Eight of these nuts hold down the lid of a CO2 pressure chamber that dries silicon wafers; they come off before every loading and are tightened again with a hand wrench. Forty dryers are built a year, so 320 nuts are needed. Each runs on an M16 × 2 stud of stainless 17-4PH, whose full thread ends 14 mm above the lid's top and whose dome ends at 16 mm, and it bears on a lid of the same steel round a Ø17 hole, where the flat ends at the rim's chamfer 13.5 mm outward from the stud's axis. At the water proof test, 165 bar over Ø182 loads each nut with 54 kN (33.5 kN at the working 103 bar), and no grease may come near the open wafers.

The nut must turn dry on stainless steel at every run, and stainless on stainless would gall. So I turn it from CuAl10 bronze and chrome only the outside; thread and bearing face stay bare.

The lid's flat allows 13.5 mm from the stud's axis, so the nut stands on a Ø26 collar. Its annulus round the Ø17 hole is π/4 × (26² − 17²) = 304 mm², which sees 54,000/304 = 178 MPa at proof. Above the collar the body widens to Ø36, for fingers to spin it off. It overhangs the rim there, and the 3 mm high collar keeps it clear of the lid.

At 15 mm high the nut uses all the stud's full thread. About 13.5 mm engages, and the bronze thread carries 54,000/(π × 16 × 13.5 × 0.875) = 91 MPa in shear.

Four radial holes, Ø6 and 6 mm deep, take a pin wrench. Their drill points end 2.2 mm short of the thread.

The part in build123d (millimetres):

```python
"""Lid nut."""

from build123d import *

M16 = (16, 2)
NUT_D, NUT_H, NUT_CROWN, NUT_COLLAR, NUT_COLLAR_H, WRENCH_HOLE = 36, 15, 1.5, 26, 3, (6, 6)
NUT_BLENDS = (2, 2.5)
NUT_LAND = 2
NUT_LEAD_IN = 0.5
CUT = Mode.SUBTRACT
RIGHT = (1, 0, 0)
LEFT = (-1, 0, 0)
BACK = (0, 1, 0)
HERE = Location()


def aim(at, way, x=None):
    return Location(Plane(at, x or (BACK if way in (LEFT, RIGHT) else RIGHT), way))


def radial(r, angle, z):
    return Rot(0, 0, angle) * aim((r, 0, z), RIGHT)


WRENCH_SEATS = [radial(NUT_D / 2, 90 * k, (NUT_COLLAR_H + NUT_H - NUT_CROWN) / 2) for k in range(4)]


def outline(points, plane=Plane.XY):
    """A closed sketch through (u, v) or (u, v, corner radius)."""
    with BuildSketch() as shape:
        Polygon(*[p[:2] for p in points], align=None)
        for p in points:
            if len(p) == 3:
                fillet(shape.vertices().sort_by_distance((*p[:2], 0))[0], p[2])
    return plane * shape.sketch


def turned(points, at=HERE, mode=Mode.ADD):
    """The profile (r, z), revolved about the z of a place."""
    revolve(at * outline(points, Plane.XZ), Axis(at), mode=mode)


def drill(d, depth, *places):
    for at in places:
        turned([(0, 0), (d / 2, 0), (d / 2, -depth), (0, -depth - 0.3 * d)], at, CUT)


r, collar, inner = NUT_D / 2, NUT_COLLAR / 2, M16[0] / 2
with BuildPart() as nut:
    turned([(inner, NUT_LEAD_IN), (inner + NUT_LEAD_IN, 0), (collar, 0), (collar, NUT_COLLAR_H), (r, NUT_COLLAR_H, NUT_BLENDS[0]),
            (r, NUT_H - NUT_CROWN, NUT_BLENDS[1]), (inner + NUT_LAND, NUT_H), (inner + NUT_LEAD_IN, NUT_H), (inner, NUT_H - NUT_LEAD_IN)])
    drill(*WRENCH_HOLE, *WRENCH_SEATS)

result = nut.part
```
